A robot vacuum finds its dock by infrared light, which two receivers behind its front bumper must see through a dark, smooth cover. The cover closes a slot in the bumper, 42 mm wide and 14 mm high with round ends; there the bumper's wall is 2 mm thick, has an outside radius of 173.3 mm and leans inward by 2.5° toward the top. An opaque hood, 19 × 9.2 mm, is bonded to the middle of the cover's back, the bumper knocks against furniture all day, and 60,000 covers are needed a year.

The cover has to pass infrared, hide what lies behind it and survive knocks. I choose polycarbonate in a black that is clear to infrared, as acrylic would crack more easily on a bumper. It is injection moulded and drawn forward, along the slot. Straight edges would scrape along the mould and could stick in it, so all edges have 1° of draft, narrowing toward the front.

The front part fills the slot and is 2 mm thick, like the wall. If it were exactly as large as the slot, 42 × 14 mm, many covers would not go in, with about ±0.1 mm on each moulding. So it is 0.1 mm smaller all round, 41.8 × 13.8 mm at its back; the two tolerances together can use up just these 0.2 mm. With the draft, the gap grows to at most 0.17 mm at the face. Its face follows the bumper's radius and lean, so no edge stands out to catch on furniture.

Behind the wall a flange 1.2 mm thick reaches about 2 mm beyond the slot all round, 46 × 18 mm in all. It takes the glue and keeps the cover from coming out through the slot; against a knock from the front only the glue holds it. The flange's back is one smooth surface at a constant depth of 3.2 mm, on which the hood can be bonded without a gap for stray light.

The model, in build123d:

```python
"""Front window: the cover, where it sits in the robot. The origin is on the floor, on the axis of the bumper's radius; +y is forward, +z up."""

from math import radians, tan
from build123d import *

DRAFT = 1  # degrees
WALL = 2.0
BODY_R = 175
LEAN = 2.5
RIM_Z = 19
TOP_Z = 77.5
FRONT_WINDOW = (42, 14, 57)  # the slot's width, height, middle
GAP = 0.1  # between the front part and the slot, all round
ALONG_Y = Plane.XZ


def oval(length, width, at=(0, 0), angle=0):
    with BuildSketch() as s, Locations(at):
        SlotOverall(length, width, rotation=angle)
    return s.sketch


def polygon(*points):
    area = sum(a[0] * b[1] - a[1] * b[0] for a, b in zip(points, points[1:] + points[:1]))
    with BuildSketch() as s:
        Polygon(*(points if area > 0 else points[::-1]), align=None)
    return s.sketch


def prism(outline, start, end, draft=DRAFT, on=Plane.XY):
    """An outline drawn from start to end, narrowing by the draft on its way."""
    solids = []
    for face in outline.faces():
        solid = Solid.extrude(face.moved(Pos(0, 0, start)), (0, 0, end - start))
        if draft:
            walls = [f for f in solid.faces() if abs(f.normal_at().Z) < 0.5]
            solid = solid.draft(walls, Plane((0, 0, start), z_dir=(0, 0, end - start)), draft)
        solids.append(solid.moved(on.location))
    return Part(solids)


def turned(*profile, at=(0, 0), on=Plane.XY):
    """A profile of (radius, height) revolved about an upright through at."""
    solid = Solid.revolve(polygon(*profile).face().moved(Plane.XZ.location), 360, Axis.Z)
    return solid.moved(on.location * Pos(*at))


def skin_r(z):
    return BODY_R - (z - RIM_Z) * tan(radians(LEAN))


def skin(inset=0, z0=0, z1=TOP_Z):
    """The leaning side of the body, or what lies inset from it."""
    return turned((0, z0), (skin_r(z0) - inset, z0), (skin_r(z1) - inset, z1), (0, z1))


def front_window_outline(grow=0):
    width, height, z = FRONT_WINDOW
    return oval(width + 2 * grow, height + 2 * grow, (0, z))


with BuildPart() as p:
    # Each outline has its full size just behind its part's back, and narrows toward the front
    add(prism(front_window_outline(-GAP), -169.5, -180, DRAFT, ALONG_Y) & (skin() - skin(WALL)))
    add(prism(front_window_outline(2), -168, -180, DRAFT, ALONG_Y) & (skin(WALL) - skin(WALL + 1.2)))

result = p.part
```
